At the lower end of a welding spindle, one piece must join the tool receiver to the motor body, with heights taken from its lower face. The receiver bolts there with four M6 on 102 mm and a 64 mm spigot 2.8 mm high; it wants water at two ports on a 49 mm circle, at 210° and 330° (0° is forward, 90° left), and its third port on that circle, at 90°, closed. Two M8 × 1 hose fittings enter parallel to the radii at 225° and 315°, each 6.3 mm off its radius toward its port, 28 mm up.

A 40 mm spindle slides through, wiped by a 40 × 52 × 7 mm seal at 59 mm. An 80 mm nut turns between 80 and 94 mm. A bearing sleeve of 118 mm stands on a seat at 88 mm, with six M5 on 106 mm. The body, 156 mm wide, begins at 114 mm with a 130 mm bore and eight M6 on 143 mm. Grease goes in from the back at 44 mm. Up to 30 kN presses upward, and the water is at 4 bar. Make 40 a year.

The stack of diameters calls for a lathe, and aluminium is enough: 30 kN on the ring of metal round the bore is only a few MPa. The piece is turned from bar and anodised black.

The lower part is 134 mm across and the flange 156, to match the body. The eight M6 screws lie just outside the lower part, so eight 16 mm flutes in its side let their heads and a key pass. A 129.8 mm spigot enters the body. The bore steps from 41 mm round the spindle to 52 for the seal, 86 for the nut and 118 for the bearing sleeve.

Two 3 mm waterways rise from the lower face and meet 4 mm cross holes from the fittings. They keep 2.5 mm of wall to the spindle's bore. Each fitting gets a milled flat, because its seal cannot close on a round surface. A threaded port at the back leads to the grease nipple.

The part in CadQuery (millimetres):

```python
"""Nose. Here z = 0 is the welding tool's tip and the lower face lies at z = 156: take 156 off a z for its height over that face."""

import math
import cadquery as cq

PITCH = {5: 0.8, 6: 1}
CLEARANCE = {6: 6.6}
TAP_DRILL = {5: 4.2, 6: 5, 10: 8.5}
PILOT_PLAY = 0.2
PORT_THREAD = 18  # how deep a grease port is tapped
NOSE_Z = 156
BODY_Z = 270
WATER_ANGLES = (225, 315)
WATER_Z = 184
WATER_FLAT = 64.5
WATER_PCD = 49
RECEIVER_PCD = 102
BODY_PCD = 143
HEAD_W = 156
STATOR_D = 130
LOWER_BEARING_Z = 250


def turn(outline):
    """Revolves an (r, z) outline about the Z axis."""
    return cq.Workplane("XZ").polyline(outline).close().revolve(360, (0, 0, 0), (0, 1, 0))


def tapped(m, depth):
    """A blind thread up from the origin, with the tap drill's run-on and point."""
    core, end = TAP_DRILL[m] / 2, depth + 2 * PITCH[m]
    return turn([(0, 0), (m / 2, 0), (m / 2, depth), (core, depth), (core, end), (0, end + 0.6 * core)]).val()


def drilled(d, depth):
    """A blind hole up from the origin, with the drill's point past its depth."""
    return turn([(0, 0), (d / 2, 0), (d / 2, depth), (0, depth + 0.3 * d)]).val()


def at_each(points, tool):
    return points.eachpoint(lambda loc: tool.moved(loc), True)


WIPER, WIPER_Z = (40, 52, 7), 215  # in the nose
GREASE_Z = 200
SLEEVE_SEAT = 118
SEAT_Z = LOWER_BEARING_Z - 6
CAP_PCD = 106
NOSE_D = 134
FLUTE_D = 16
EDGE = 1  # lead-in chamfer on each square outer corner
FLANGE_Z = BODY_Z - 30
TOP_Z = BODY_Z + 5
WIPER_TOP = WIPER_Z + WIPER[2]
PILOT_R = (STATOR_D - PILOT_PLAY) / 2

NOSE = [
    (NOSE_D / 2 - EDGE, NOSE_Z),
    (NOSE_D / 2, NOSE_Z + EDGE),
    (NOSE_D / 2, FLANGE_Z),
    (HEAD_W / 2 - EDGE, FLANGE_Z),
    (HEAD_W / 2, FLANGE_Z + EDGE),
    (HEAD_W / 2, BODY_Z - EDGE),
    (HEAD_W / 2 - EDGE, BODY_Z),
    (PILOT_R, BODY_Z),
    (PILOT_R, TOP_Z - EDGE),
    (PILOT_R - EDGE, TOP_Z),
    (SLEEVE_SEAT / 2 + EDGE, TOP_Z),
    (SLEEVE_SEAT / 2, TOP_Z - EDGE),
    (SLEEVE_SEAT / 2, SEAT_Z),
    (86 / 2 + EDGE, SEAT_Z),
    (86 / 2, SEAT_Z - EDGE),
    (86 / 2, WIPER_TOP),
    (WIPER[1] / 2 + EDGE, WIPER_TOP),
    (WIPER[1] / 2, WIPER_TOP - EDGE),
    (WIPER[1] / 2, WIPER_Z),
    (41 / 2 + EDGE, WIPER_Z),
    (41 / 2, WIPER_Z - EDGE),
    (41 / 2, NOSE_Z + 3 + EDGE),
    (41 / 2 + EDGE, NOSE_Z + 3),
    (64 / 2, NOSE_Z + 3),
    (64 / 2, NOSE_Z + EDGE),
    (64 / 2 + EDGE, NOSE_Z),
]
WATER_DEPTH = WATER_FLAT - WATER_PCD / 2 * math.cos(math.radians(15))

lower_face = cq.Workplane("XY", origin=(0, 0, NOSE_Z))
flange_face = cq.Workplane("XY", origin=(0, 0, FLANGE_Z))
seat = cq.Workplane(cq.Plane(origin=(0, 0, SEAT_Z), xDir=(1, 0, 0), normal=(0, 0, -1)))
grease_port = cq.Workplane(cq.Plane(origin=(-NOSE_D / 2, 0, GREASE_Z), xDir=(0, 1, 0), normal=(1, 0, 0)))

nose = (
    turn(NOSE)
    .cut(lower_face.polarArray(BODY_PCD / 2, 22.5, 360, 8).circle(FLUTE_D / 2).extrude(FLANGE_Z - NOSE_Z))
    .cut(flange_face.polarArray(BODY_PCD / 2, 22.5, 360, 8).circle(CLEARANCE[6] / 2).extrude(BODY_Z - FLANGE_Z))
    .cut(at_each(lower_face.polarArray(RECEIVER_PCD / 2, 45, 360, 4), tapped(6, 15)))
    .cut(at_each(seat.polarArray(CAP_PCD / 2, 0, 360, 6), tapped(5, 13)))
    # a grease passage, tapped M10 for its plug
    .cut(grease_port.circle(TAP_DRILL[10] / 2).extrude(NOSE_D / 2 - 10))
    .cut(grease_port.circle(10 / 2).extrude(PORT_THREAD))
    # the third port ends blind against this face
    .cut(at_each(lower_face.polarArray(WATER_PCD / 2, 210, 120, 2), drilled(3, WATER_Z + 3 - NOSE_Z)))
)

for angle, way in zip(WATER_ANGLES, (210, 330)):  # a flat for the fitting's seal, M8 x 1, and on to the waterway
    flat = (
        cq.Workplane("XY")
        .box(NOSE_D - WATER_FLAT, 40, WATER_Z + 12 - NOSE_Z, centered=(False, True, False))
        .translate((WATER_FLAT, 0, NOSE_Z))
        .rotate((0, 0, 0), (0, 0, 1), angle)
    )
    c, s = math.cos(math.radians(angle)), math.sin(math.radians(angle))
    aside = WATER_PCD / 2 * math.sin(math.radians(way - angle))  # each aims at its waterway
    port = cq.Plane(
        origin=(WATER_FLAT * c - aside * s, WATER_FLAT * s + aside * c, WATER_Z),
        xDir=(0, 0, 1),
        normal=(-c, -s, 0),
    )
    nose = (
        nose.cut(flat)
        .cut(cq.Workplane(port).circle(8 / 2).extrude(11))
        .cut(at_each(cq.Workplane(port), drilled(7, 14)))
        .cut(at_each(cq.Workplane(port), drilled(4, WATER_DEPTH)))
    )

result = nose
```
